An operator with paste on his gloves works this panel on the left half of a machine's sloping console. It holds 18 push buttons for 16 mm holes (nuts 18 mm across flats), a 16 mm pilot lamp with a 23 mm bezel, and an emergency stop for a 22 mm hole, with a 29 mm head and a nut 26 mm across flats. Measure x leftward from the machine's middle and y down the slope from its upper edge. The sheet below has a window from x = 170 to 488 and y = 26 to 104, and M3 nuts at x = 161 and 495, y = 16 and 110. The slope itself offers x = 152 to 505 and y = 0 to 122. Make 120 a year.

The plate gets wiped with solvent and scraped, so it is bare stainless 304, with no paint to wear off. It is 1.21 mm thick, laser-cut and flat, since the console's rim supports it all round.

At 348 x 110 mm it covers the window and the four screws. Its 3.4 mm holes give the M3 screws some play.

The buttons stand in two rows of nine, 26.5 mm apart along the row and 38 mm between rows. Their nuts measure 20.8 mm over the corners, which leaves 5.7 mm between them. The emergency stop sits at x = 190, y = 68, at the end nearest the machine's middle, where a hand finds it without crossing the buttons. The lamp is 36 mm from it, so 10 mm stays free between head and bezel. Holes are 16.2 and 22.3 mm.

An emergency stop needs a yellow ground, which bare steel doesn't give its red head. So a ring of yellow polyamide, 45 mm across with a 22.5 mm hole and 1 mm thick, is clamped under the stop's collar; it shows 8 mm round the head and stays 2 mm clear of the lamp's bezel. It is dyed right through, so scraping doesn't take the yellow off, and polyamide stands the solvent.

The part in CadQuery (millimetres):

```python
"""Left key plate, its underside on z = 0. The origin is the slope's upper edge at the machine's middle; x runs right and y up the slope, so the brief's x and y both turn negative here."""

import cadquery as cq

COLOURS = 18
THIN = 1.21
CLEAR = {2: 2.4, 3: 3.4, 4: 4.5, 5: 5.5, 6: 6.6, 8: 9, 10: 11}
KEY_PLATE = (154, 502, -118, -8)  # x leftward, and y up the slope; key_plate turns x round for the left side
KEY_PLATE_SCREWS = [(x, y) for x in (161, 495) for y in (-16, -110)]
KEY_FIRST, KEY_PITCH, KEY_ROWS = 258, 26.5, (-48, -86)
KEYS = [(KEY_FIRST + KEY_PITCH * i, y) for y in KEY_ROWS for i in range(COLOURS // 2)]
BIG_BUTTON, SMALL_BUTTON = (190, -68), (226, -68)  # emergency stop, on a yellow ring 45 across; pilot lamp
KEY_HOLE, BUTTON_HOLE = 16.2, 22.3  # IEC 60947-5-1 panel holes


def key_plate(side, small_hole):
    x0, x1, y0, y1 = KEY_PLATE
    return (
        cq.Workplane("XY")
        .center(side * (x0 + x1) / 2, (y0 + y1) / 2)
        .rect(x1 - x0, y1 - y0)
        .extrude(THIN)
        .edges("|Z")
        .fillet(2)
        .faces(">Z")
        .workplane(origin=(0, 0, 0))
        .pushPoints([(side * x, y) for x, y in KEYS + [small_hole]])
        .hole(KEY_HOLE)
        .pushPoints([(side * BIG_BUTTON[0], BIG_BUTTON[1])])
        .hole(BUTTON_HOLE)
        .pushPoints([(side * x, y) for x, y in KEY_PLATE_SCREWS])
        .hole(CLEAR[3])
    )


result = key_plate(-1, SMALL_BUTTON)
```
